An air cylinder that turns a glass lifter's frame hangs from this pin and swings by about 4 degrees on it at every turn. The cylinder's bushed eye is 40 mm wide with a 16 mm bore. It hangs between two 10 mm lugs, 41 mm apart, with reamed 16 mm holes. From the eye's middle, the frame's arms pass at 63 mm on the glass side, and a handle at 65 mm on the other. At either end of the turn no arm stands before the pin. The cylinder pushes with 1.9 kN. The pin must come out for service without damage; 60 a year are made.

Service calls for a pin that slides out, so it has a head at one end and a groove for a standard spring clip at the other. The 15.96 mm shank leaves 0.04 mm in the reamed lugs: free to push in, too little to rattle.

Strength is no problem. With 1.9 kN at the middle of the eye, bending is about 60 MPa. I still turn it from 42CrMo4, because the bushed eye rocks on it and a harder journal wears less. It is blackened, which hardly changes its size.

The head is 22 mm across and only 4 mm thick, well clear of the turning arms. It faces the glass, and the pin is drawn out that way with the frame at either end of its turn: it needs 67.7 mm of travel, and an arm before it would leave only 28.5 mm. The groove, 12 mm in diameter and 1.5 mm wide, starts 62.2 mm from the head. The lugs span 61 mm, so 1.2 mm is left for plate, weld and paint. A 1 mm chamfer leads the pin through eye and lugs.

The model, in FreeCAD:

```python
"""Cylinder pin. Its origin is the underside of the head, 30.5 mm from the eye's middle toward the glass; Z points away from the glass."""

import FreeCAD as App
import Part
from FreeCAD import Vector

PLATE = 10
PIN_D = 16
PIN_PLAY = 0.04
EYE_W = 40
LUG_GAP = EYE_W + 1


def turned(profile):
    """A solid of revolution about Z from its half section (radius, z)."""
    points = [Vector(r, 0, z) for r, z in profile]
    section = Part.Face(Part.makePolygon(points + points[:1]))
    return section.revolve(Vector(0, 0, 0), Vector(0, 0, 1), 360)


CLIP_AT = LUG_GAP + 2 * PLATE + 1.2  # room for plate, weld and coat tolerances
CLIP_GROOVE = (12, 1.5)  # DIN 6799 12
CYLINDER_PIN = [(0, -4), (10.5, -4), (11, -3.5), (11, 0), ((PIN_D - PIN_PLAY) / 2, 0), ((PIN_D - PIN_PLAY) / 2, CLIP_AT + 4.5), (PIN_D / 2 - 1, CLIP_AT + 5.5), (0, CLIP_AT + 5.5)]

part = turned(CYLINDER_PIN)
groove = Part.makeCylinder(PIN_D, CLIP_GROOVE[1], Vector(0, 0, CLIP_AT))
groove = groove.cut(Part.makeCylinder(CLIP_GROOVE[0] / 2, CLIP_GROOVE[1], Vector(0, 0, CLIP_AT)))

result = part.cut(groove)
Part.show(result)
```
